Datum: the neck's axis, with z = 0 at the tops of four support posts; y ahead. Sizes in mm.
- Holds the bearings on which a service robot's head turns 45 degrees each way.
- Posts: 10 across, on a 56 square, with M5 threads.
- Bearings: two 6001 (12 x 28 x 8), from z = -14 to 2. The shaft's shoulder, 16 across, rests on the upper one.
- The head's flange, 40 across, turns above z = 12. A shaft coupler ends at z = -51.
- Two bolts with 10 mm heads, below at x ±35, y -4, are tightened from above with all this in place.
- Cables to the head pass at y -33, in a grommet for a 14 hole.
- A cover tube, 94 inside, surrounds it up to z = 10. One M3 screw from behind, at z = 4, holds it.
- Load: a 20 N push on the head at z = 110.
- 50 a year.

Both bearing seats must share one axis, so they are bored together in a piece turned from 6061-T6 bar. The push gives 20 N x 116 mm = 2.3 N m. With the bearings' centres 8 mm apart, that is 290 N on each. With half of the push itself, the upper one takes 300 N, which a 6001 bears easily.

- The 28 mm bore ends on a 3 mm thick lip with a 24 mm hole, which carries the lower ring. A circlip above the upper ring closes the stack.
- The hub round the bearings is only 36 mm across and hangs below the flange. This keeps the head low and leaves 34 mm to the coupler.
- The flange is 8 mm thick and stands on the posts. At 93.6 mm across it also centres the cover tube, with 0.2 mm all round, and its rim has the M3 thread.
- Two 11.5 mm holes let the bolts below, and their key, pass from above. A 14 mm hole takes the cables' grommet.

CAD program (CadQuery, mm):

```python
"""Neck housing. Its z counts from the floor: the tops of the posts lie at z = 1320."""

import cadquery as cq

CLEAR = {3: 3.4, 4: 4.5, 5: 5.5, 6: 6.6, 8: 9}  # clearance holes
BEARING_D = 28
BEARING_W = 8
CLIP_GROOVE = (29.4, 1.3)  # DIN 472 28 x 1.2
BEAM_Y = -4
BEAM_BOLT_X = 35
NECK_DISC, NECK_POST_PITCH, NECK_FLANGE_Z, NECK_FLANGE, NECK_CABLE_Y, NECK_CABLE_HOLE = 93.6, 56, 1320, 8, -33, 14
NECK_BEARING_Z = 1306
EDGE = 0.4

SIDES = (1, -1)  # right, left
BEAM_SCREWS = [(s * BEAM_BOLT_X, BEAM_Y) for s in SIDES]

bottom = NECK_BEARING_Z - 3
top = NECK_FLANGE_Z + NECK_FLANGE
neck_r, disc_r = 36 / 2, NECK_DISC / 2
bore_r, bearing_r = 24 / 2, BEARING_D / 2
groove_r, groove_z = CLIP_GROOVE[0] / 2, NECK_BEARING_Z + 2 * BEARING_W

# The corners (radius, z) of the stepped outside and bore, with their edges broken
outside = [
    (neck_r - EDGE, bottom),
    (neck_r, bottom + EDGE),
    (neck_r, NECK_FLANGE_Z),
    (disc_r - EDGE, NECK_FLANGE_Z),
    (disc_r, NECK_FLANGE_Z + EDGE),
    (disc_r, top - EDGE),
    (disc_r - EDGE, top),
]
bore = [
    (bearing_r + EDGE, top),
    (bearing_r, top - EDGE),
    (bearing_r, groove_z + CLIP_GROOVE[1]),
    (groove_r, groove_z + CLIP_GROOVE[1]),
    (groove_r, groove_z),
    (bearing_r, groove_z),
    (bearing_r, NECK_BEARING_Z),
    (bore_r + EDGE, NECK_BEARING_Z),
    (bore_r, NECK_BEARING_Z - EDGE),
    (bore_r, bottom + EDGE),
    (bore_r + EDGE, bottom),
]

housing = cq.Workplane("XZ").polyline(outside + bore).close().revolve(360, (0, 0), (0, 1))

# Posts, beam screws and cable, through the flange
housing = (
    housing.copyWorkplane(cq.Workplane("XY", origin=(0, 0, top)))
    .rarray(NECK_POST_PITCH, NECK_POST_PITCH, 2, 2)
    .hole(CLEAR[5])
    .pushPoints(BEAM_SCREWS)
    .hole(11.5)
    .pushPoints([(0, NECK_CABLE_Y)])
    .hole(NECK_CABLE_HOLE)
)

# The sleeve's thread, 7 deep from behind
sleeve_thread = (
    cq.Workplane("XZ", origin=(0, -disc_r + 7, NECK_FLANGE_Z + NECK_FLANGE / 2))
    .circle(3 / 2)
    .extrude(7 + 3)
)

result = housing.cut(sleeve_thread)
```
